All protective conductors of a 2,500 A switchgear cabinet meet on one conductor low at the back. One per cabinet, 100 a year.

Datum: the cabinet's centre line, at the conductor's mid-height.
- Support: a bare steel face on each rear upright, from 488 to 508 mm out. Each has two M8 weld nuts behind it, 495.5 out and 12.5 above and below mid-height.
- Two copper bonds, 30 mm wide, join with M10 bolts at 330 left and 430 right.
- The installer needs places for at least six M10 cable lugs, up to 50 mm wide.
- Four 6 mm² leads with M6 ring lugs go to the walls and the control rail, one of them to the left wall. Each needs its own screw, put in from the front.
- Earth fault: 60% of the cabinet's 50 kA, so 30 kA for 1 s.

Flat copper bar of 50 x 10 needs only sawing, drilling and tapping. Between bonds and lugs its weakest section is at a 10.5 mm hole: 39.5 x 10 = 395 mm², which carries 30 kA at 76 A/mm² for the one second.

At 1,010 mm long it covers 17 mm of each upright's 20 mm face. Two 9 mm holes at each end take the M8 screws, and keep the bar from turning when a lug is tightened.

The M10 holes stand 60 mm apart, so that 50 mm lugs lie side by side. Nine of them start at 330 left, where the first takes a bond, which leaves eight for the installer. The other bond has its own hole at 430 right.

The four M6 holes are tapped in the bar, and 10 mm of copper gives enough thread without nuts behind. One is at 400 left for that wall; the others are at 280, 320 and 360 right.

CAD program (build123d, mm):

```python
"""Earth bar. In the cable room, over the back of the gland plate; bolted to patches of both rear uprights that are masked from the powder."""

from build123d import *

BOLT_HOLE = {3: 3.4, 3.5: 4, 4.2: 4.8, 5: 5.5, 6: 6.6, 8: 9, 10: 11, 12: 13}
THROUGH = (-2000, 2000)
LEFT, RIGHT, FRONT, BACK, DOWN, UP = (Vector(v) for v in ((-1, 0, 0), (1, 0, 0), (0, -1, 0), (0, 1, 0), (0, 0, -1), (0, 0, 1)))
WIDTH = 1016
HALF = WIDTH / 2
GRID, GRID_IN = 25, 12.5  # cabinet frame holes at 25
GLAND_BOND_AT = (-330, 235)
BOND_X = 430
EARTH_BAR = (1010, 50, 10)
EARTH_LUG_X = [GLAND_BOND_AT[0] + 60 * k for k in range(9)] + [BOND_X]
EARTH_LEAD_X = (280, -400, 360, 320)  # back, left and right wall, control rail
CUT = Mode.SUBTRACT


def about(half, middle=0):
    return middle - half, middle + half


def pad(sketch, span, plane=Plane.XY, mode=Mode.ADD, taper=0):
    """Extrudes a sketch, laid on the plane, from the first height above it to the second."""
    body = extrude(sketch, abs(span[1] - span[0]), dir=UP, taper=taper, mode=Mode.PRIVATE)
    add(plane.offset(span[0]) * (body if span[1] > span[0] else body.mirror()), mode=mode)


def circles(points, d):
    with BuildSketch() as s, Locations(*points):
        Circle(d / 2)
    return s.sketch


def rectangles(points, size, radius=0):
    with BuildSketch() as s, Locations(*points):
        RectangleRounded(*size[:2], radius) if radius else Rectangle(*size[:2])
    return s.sketch


def holes(points, d, plane=Plane.XY, span=THROUGH):
    pad(circles(points, d), span, plane, CUT)


ORIGIN = [(0, 0)]
PAIR = about(GRID / 2)
EARTH_SCREWS = [(x, y) for x in about(HALF - GRID_IN) for y in PAIR]

with BuildPart() as p:
    pad(rectangles(ORIGIN, EARTH_BAR), (0, EARTH_BAR[2]))
    holes(EARTH_SCREWS, BOLT_HOLE[8])
    holes([(x, 0) for x in EARTH_LUG_X], 10.5)  # lugs M10
    holes([(x, 0) for x in EARTH_LEAD_X], 6)

result = p.part
```
